- Loose riser for a sputter coater. It brings flat specimens closer to the target, and the user takes it out for tall ones.
- It stands on the fixed specimen stage: a steel disc 50 mm across with a round recess, 48 mm across and 0.5 mm deep.
- The recess's floor lies 35 mm below the target. Specimens on the riser should lie 25 mm below it.
- Specimens are up to 40 mm across; allow 0.2 kg.
- A vacuum pump in the same cabinet shakes the stage slightly. Neither riser nor specimens may wander off.
- It sees air plasma at about 7 Pa, collects sputtered metal, and is wiped clean by hand.
- 200 are needed a year.

The riser must lift specimens by 35 − 25 = 10 mm and stay put with nothing to fasten. I turn it in one piece from stainless 304 bar, which stands plasma and wiping.

Underneath, a spigot 47.6 mm across drops into the stage's 48 mm recess with 0.2 mm of play all round, so the riser can't slide off. The spigot is 0.7 mm high and the recess only 0.5 mm deep. The riser therefore stands on the recess's floor, with its edge 0.2 mm above the rim, and can't rock on it.

On top, a dish 48 mm across and 0.5 mm deep keeps shaken specimens from creeping over the edge. Its floor is 10 mm above the stage's. The body is 50 mm across, like the stage it stands on, and solid: 19.6 cm³ × 7.9 g/cm³ = 155 g, which helps to hold it down. The outer edges are broken by 0.2 mm for the fingers.

CAD program (FreeCAD, mm):

```python
"""Auxiliary stage."""

import FreeCAD as App
import Part
from FreeCAD import Vector

STAGE_D = 50
AUX_STAGE_T = 10
DISH_D, DISH_DEPTH, STAGE_ARRIS = 48, 0.5, 0.2
AUX_SPIGOT = DISH_DEPTH + 0.2


def dished(floor):
    """A stage's disc with its floor at that height; the low rim keeps specimens on it while the pump shakes."""
    disc = Part.makeCylinder(STAGE_D / 2, floor + DISH_DEPTH)
    disc = disc.makeChamfer(STAGE_ARRIS, [e for e in disc.Edges if isinstance(e.Curve, Part.Circle)])
    return disc.cut(Part.makeCylinder(DISH_D / 2, DISH_DEPTH, Vector(0, 0, floor)))


stage = Part.makeCylinder(DISH_D / 2 - 0.2, AUX_SPIGOT)  # stands in the stage's dish
stage = stage.makeChamfer(STAGE_ARRIS, [e for e in stage.Edges if e.CenterOfMass.z < 0.01])
stage = stage.fuse(dished(AUX_STAGE_T - AUX_SPIGOT).translated(Vector(0, 0, AUX_SPIGOT)))

result = stage.removeSplitter()
Part.show(result)
```
